Four tubular legs carry a camera drone, and each needs a fitting that holds its upper end to the flat underside of the body's 2 mm floor plate. The leg is a tube of 25 mm outside diameter whose axis meets that underside 25° from vertical; its end stops 17 mm short of the plate, measured along the axis. The leg must come out for repair. Standing at a full load of 43 kg, each leg puts 105 N on the ground, 260 mm to the side of the fitting, and hard landings multiply that. Screws can be reached from above the plate. Used outdoors in wet grass and dust; 400 a year.

The standing load bends the joint with 105 x 0.26 = 27 N m, so the fitting needs a deep grip on the tube and a broad face on the plate. I turn it from 6061 bar about the leg's axis and mill the top off at 25°. The 38 mm head then meets the plate in an oval 42 mm long.

Four blind M4 threads in that face, 16 mm apart each way, take screws from above. Two of them would see at most 27,000 / (2 x 16) = 840 N each when standing. The socket's floor, 17 mm down the axis, leaves about 4 mm under the deepest thread's core hole.

The socket is 47 mm deep with 0.06 mm of play. A 1.5 mm slit, 24 mm long, lets one M4 cross bolt close its 2 mm wall on the tube, without glue, so the leg comes out again.

The part in build123d (millimetres):

```python
"""Leg bracket. Z runs up the leg's axis, so the plate's face is tilted by 25°; the origin is where that axis meets the plate's underside."""

import math
from collections import namedtuple
from build123d import *

X = (1, 0, 0)
BASED = (Align.CENTER, Align.CENTER, Align.MIN)
PITCHES = {3: 0.5, 4: 0.7, 5: 0.8, 6: 1}  # ISO metric
CLEAR = {3: 3.4, 4: 4.5, 5: 5.5, 6: 6.2}
LEAD = 0.5  # lead-in chamfer
Drilled = namedtuple("Drilled", "at way d depth kind", defaults=["plain"])


def turned(x, y, degrees):
    c, s = math.cos(math.radians(degrees)), math.sin(math.radians(degrees))
    return x * c - y * s, x * s + y * c


def corners(x, y):
    return [(-x, -y), (x, -y), (x, y), (-x, y)]


CLAMP_PLAY = 0.06
CLAMP_SLIT = 1.5
STRUT_D = 25
SPLAY = 25
FITTING_D, FITTING_SLIT = 29, 24  # the leg is clamped dry in the slit socket by one cross bolt
BRACKET_D, BRACKET_HEAD, BRACKET_FLOOR, BRACKET_END, BRACKET_BOLT = 38, 20, 17, 64, 48
BRACKET_SCREWS = corners(8, 8)


def facing(point, way):
    return Location(Plane(origin=point, z_dir=way))


def drill(holes):
    """Cuts the holes in the piece that is being built; a blind thread has three pitches of core hole under it."""
    for hole in holes:
        with Locations(facing(hole.at, hole.way)):
            Cylinder(hole.d / 2, hole.depth, align=BASED, mode=Mode.SUBTRACT)
            if hole.kind == "tap":
                pitch = PITCHES[hole.d]
                Cylinder((hole.d - pitch) / 2, hole.depth + 3 * pitch, align=BASED, mode=Mode.SUBTRACT)


def half_section(points):
    """The (radius, z) outline of a round piece."""
    with BuildSketch(Plane.XZ) as section:
        Polygon(*points, align=None)
    return section.sketch


def block(x, y, z, mode=Mode.ADD):
    """A box between two values on each axis."""
    with Locations((sum(x) / 2, sum(y) / 2, sum(z) / 2)):
        Box(abs(x[1] - x[0]), abs(y[1] - y[0]), abs(z[1] - z[0]), mode=mode)


def about(size, middle=0):
    return middle - size / 2, middle + size / 2


DOWN_THE_FACE = (-math.sin(math.radians(SPLAY)), 0, -math.cos(math.radians(SPLAY)))
BRACKET_OUTSIDE = [(FITTING_D / 2 - LEAD, -BRACKET_END), (FITTING_D / 2, LEAD - BRACKET_END), (FITTING_D / 2, -BRACKET_HEAD - 6), (BRACKET_D / 2, -BRACKET_HEAD), (BRACKET_D / 2, 10)]
STRUT_SEAT = STRUT_D + CLAMP_PLAY
BRACKET_INSIDE = [(5, 10), (5, -BRACKET_FLOOR), (STRUT_SEAT / 2, -BRACKET_FLOOR), (STRUT_SEAT / 2, LEAD - BRACKET_END), (STRUT_SEAT / 2 + LEAD, -BRACKET_END)]
LEG_BRACKET_HOLES = [*(Drilled((turned(x, 0, -SPLAY)[0], y, turned(x, 0, -SPLAY)[1]), DOWN_THE_FACE, 4, 7.5, "tap") for x, y in BRACKET_SCREWS), Drilled((-FITTING_D / 2, 0, -BRACKET_BOLT), X, CLEAR[4], FITTING_D)]

with BuildPart() as bracket:
    revolve(half_section(BRACKET_OUTSIDE + BRACKET_INSIDE), Axis.Z)
    split(bisect_by=Plane((0, 0, 0), z_dir=DOWN_THE_FACE), keep=Keep.TOP)
    block(about(CLAMP_SLIT), about(FITTING_D), (-BRACKET_END, FITTING_SLIT - BRACKET_END), Mode.SUBTRACT)
    drill(LEG_BRACKET_HOLES)

result = bracket.part
```
